Background: a motor pinion drives the hollow input shaft of a robot's elbow gearbox through this gear.

Datum: the input shaft's end face; positive away from the gearbox.
- Pinion: 36 teeth, module 2, 20°, 138 mm from the shaft's axis; its teeth run from −7 to 44 mm.
- Ratio: 102 to 36.
- Input shaft: 102 mm outside, with six M6 threads on an 88 mm circle in its end.
- The gear also supports this shaft in a ball bearing, 70 × 90 × 10 mm, whose inner ring lies from 23 to 33 mm.
- A fixed tube, 54 mm outside, passes through the middle and must not be touched.
- The housing leaves a round room of 216 mm; its wall begins at 23 mm.
- Peak torque 94 Nm, up to 1,050 rpm, both ways, in oil.
- 600 a year.

102 teeth of module 2 make a wheel 208 mm over the tips. It reverses constantly under load, so I turn and hob it from 16MnCr5 and case-harden it.

The rim is 24 mm wide. The peak tooth force is 94 / 0.102 = 920 N, and with a form factor of 0.44 the tooth root sees 920 / (24 × 2 × 0.44) = 44 MPa. Flank wear therefore decides, which is what the hard case is for.

Two seats set how true the teeth run: a 102 mm recess, 3 mm deep, that centres the wheel on the shaft, and a 70 mm journal for the bearing. Both are ground after hardening, which distorts the wheel.

The six screw heads are sunk 10 mm into the rim's face, because the housing's wall is only 2 mm away. The 60 mm bore clears the fixed tube by 3 mm all round.

The part in build123d (millimetres):

```python
"""Centre wheel. z = 0 is the rim's face toward the gearbox; the brief's datum, the shaft's end face, lies at z = 3. Both count away from the gearbox."""

import math
from collections import namedtuple
from build123d import *

DRAFT = 1.5
LEAD_IN = 0.6
CLEARANCE = {3: 3.4, 4: 4.5, 5: 5.5, 6: 6.6, 8: 9, 10: 11, 12: 13.5, 16: 17.5}
Reducer = namedtuple("Reducer", "flange circle bolts bolt body spigot depth output carrier out_circle out_bolt crank")
ELBOW_REDUCER = Reducer(264, 246, 20, 8, 230, 222, 30, 85, 190, 144, 12, 102)
BEARINGS = {"6002": (15, 32, 9), "6005": (25, 47, 12), "6305": (25, 62, 17), "6701": (12, 18, 4), "6805": (25, 37, 7),
            "6811": (55, 72, 9), "6814": (70, 90, 10), "6901": (12, 24, 6), "6904": (20, 37, 9), "6909": (45, 68, 12)}
TIGHT = 0.012
CHAMBER_Y = 68
MODULE = 2
WHEEL_TEETH = 102
BACKLASH = 0.12
WHEEL_Y = 42
WHEEL_WIDE = 24
CABLE_TUBE_D = 54


def on_z(z, way=1, x=0, y=0):
    return Plane((x, y, z), x_dir=(1, 0, 0), z_dir=(0, 0, way))


def polar(r, degrees):
    return r * math.cos(math.radians(degrees)), r * math.sin(math.radians(degrees))


def moved(face, u=0, v=0, w=0, turn=0):
    return Plane(face.location * Pos(u, v, w) * Rot(0, 0, turn))


def circle_of(face, d, count, start=0):
    return [moved(face, *polar(d / 2, start + 360 * k / count)) for k in range(count)]


def outline(points):
    """A polygon; a point's third number rounds that corner."""
    with BuildSketch() as sketch:
        with BuildLine():
            Polyline(*(p[:2] for p in points), close=True)
        make_face()
        for u, v, r in (p for p in points if len(p) == 3):
            fillet(sketch.vertices().sort_by_distance((u, v, 0))[0], r)
    return sketch.sketch


def spun(profile, face=Plane.XY):
    """The profile (radius, height) revolved about the face's normal."""
    with BuildPart() as part:
        revolve(Plane.XZ.rotated((0, 0, 37)) * outline(profile), Axis.Z)
    return face.location * part.part.solid()


def lean(height, degrees=DRAFT):
    return height * math.tan(math.radians(degrees))


def rounded_box(wide, high, r, u=0, v=0):
    return [(u + a * wide / 2, v + b * high / 2, r) for a, b in ((1, 1), (-1, 1), (-1, -1), (1, -1))]


def stadium(u0, u1, r):
    with BuildSketch() as sketch, Locations(((u0 + u1) / 2, 0)):
        SlotCenterToCenter(abs(u1 - u0), 2 * r)
    return sketch.sketch


def prism(face, shape, high, draft=0, edge=0):
    """A sketch or a list of corners, raised from the face (sunk, if high is negative), its far edge rounded."""
    sketch = outline(shape) if isinstance(shape, list) else shape
    plan = sketch.face() if sketch.face().normal_at().Z * high > 0 else -sketch.face()
    with BuildPart() as part:
        extrude(plan, abs(high), taper=draft)
        if edge:
            fillet(part.faces().sort_by(Axis.Z)[-1 if high > 0 else 0].edges(), edge)
    return face.location * part.part.solid()


def broken(profile, size=LEAD_IN):
    """A turned profile, listed anticlockwise, with a chamfer on each square outside corner."""
    out = []
    for a, b, c in zip([profile[-1], *profile], profile, [*profile[1:], profile[0]]):
        come, go = Vector(b) - Vector(a), Vector(c) - Vector(b)
        if b[0] > 0 and come.normalized().cross(go.normalized()).Z > 0.999 and come.X * come.Y == 0 and min(come.length, go.length) > 2.2 * size:
            out += [(round(p.X, 3), round(p.Y, 3)) for p in (Vector(b) - come.normalized() * size, Vector(b) + go.normalized() * size)]
        else:
            out.append(b)
    return out


Cut = namedtuple("Cut", "kind faces d depth more", defaults=[0])


def listed(faces):
    return faces if isinstance(faces, list) else [faces]


def spotted(faces, d, stock):
    return Cut("spot", [f.offset(stock) for f in listed(faces)], d, stock)


def drilled(faces, d, depth, countersink=0):
    return Cut("drill", listed(faces), d, depth, countersink)


def drill_of(cut):
    """Diameter and full depth of the drill that a hole starts with."""
    return {"tap": (round(cut.d - cut.more, 2), cut.depth + 2 * cut.more), "ream": (cut.d - 0.2, cut.depth + 1), "drill": (cut.d, cut.depth)}[cut.kind]


def drill_point(d):
    return lean(d / 2, 20)


def cutter(cut):
    if cut.kind == "flat":
        (wide, high), r = cut.d, cut.more
        return prism(Plane.XY, stadium(r - wide / 2, wide / 2 - r, r) if high == 2 * r else rounded_box(wide, high, r), -cut.depth)
    r = cut.d / 2
    mouth = [(0, 0), (r + LEAD_IN, 0), (r, -LEAD_IN)] if cut.kind == "seat" else [(0, 0), (r, 0)]
    if cut.kind == "drill" and cut.more:
        mouth = [(0, 1), (cut.more / 2 + 1, 1), (r, r - cut.more / 2)]
    floor = [(0, -cut.depth)]
    if cut.kind in ("drill", "ream", "tap"):
        d, depth = drill_of(cut)
        floor = [(d / 2, -cut.depth), (d / 2, -depth)] * (d < cut.d) + [(0, -depth - drill_point(d))]
    return spun([*mouth, (r, -cut.depth), *floor])


def machine(cuts):
    """Takes the features off the part that is being built."""
    add([face.location * tool for cut in cuts.values() for tool in [cutter(cut)] for face in cut.faces], mode=Mode.SUBTRACT)


def involute(r, base):
    angle = math.acos(min(base / r, 1))
    return math.tan(angle) - angle


def half_tooth(r, module, teeth, backlash):
    """Half the angle of a tooth at the radius r, in radians."""
    pitch_r = module * teeth / 2
    base = pitch_r * math.cos(math.radians(20))
    return (math.pi * module / 2 - backlash) / (2 * pitch_r) + involute(pitch_r, base) - involute(r, base)


def spur_outline(teeth, backlash=BACKLASH, grown=0):
    """A tooth stands on +x."""
    radii = [MODULE * (teeth / 2 + k) + grown for k in (-1.25, -0.9, -0.45, 0, 0.5, 1.05)]
    flanks = [[polar(r, 360 * k / teeth + side * math.degrees(half_tooth(r, MODULE, teeth, backlash))) for r in radii[::-side]]
              for k in range(teeth) for side in (-1, 1)]
    edges = [edge for flank, after in zip(flanks, [*flanks[1:], flanks[0]])
             for edge in (Edge.make_spline([Vector(p) for p in flank]), Edge.make_line(flank[-1], after[0]))]
    return Sketch([Face(Wire(edges))])


WHEEL_CIRCLE = 88


def spur_tip(teeth):
    return MODULE * (teeth + 2)


WHEEL_R, WHEEL_BORE_R, WHEEL_HUB_R = spur_tip(WHEEL_TEETH) / 2, CABLE_TUBE_D / 2 + 3, round((BEARINGS["6814"][0] + TIGHT) / 2, 3)
WHEEL_SHOULDER = CHAMBER_Y - WHEEL_Y
WHEEL_WEB = 14
WHEEL_PROFILE = broken([
    (WHEEL_BORE_R, 3), (ELBOW_REDUCER.crank / 2, 3), (ELBOW_REDUCER.crank / 2, 0), (WHEEL_R, 0), (WHEEL_R, WHEEL_WIDE), (37, WHEEL_WIDE),
    (37, WHEEL_SHOULDER), (WHEEL_HUB_R, WHEEL_SHOULDER), (WHEEL_HUB_R, WHEEL_SHOULDER + 10), (WHEEL_BORE_R, WHEEL_SHOULDER + 10)])
WHEEL_BOLTS = circle_of(on_z(WHEEL_WEB), WHEEL_CIRCLE, 6)
WHEEL_CUTS = {"bolt seats": spotted(WHEEL_BOLTS, 11, WHEEL_WIDE - WHEEL_WEB), "bolt holes": drilled(WHEEL_BOLTS, CLEARANCE[6], WHEEL_WEB - 2.5)}

with BuildPart() as wheel:
    add(spun(WHEEL_PROFILE))
    add(prism(on_z(-1), spur_outline(WHEEL_TEETH), 50), mode=Mode.INTERSECT)
    machine(WHEEL_CUTS)

result = wheel.part
```
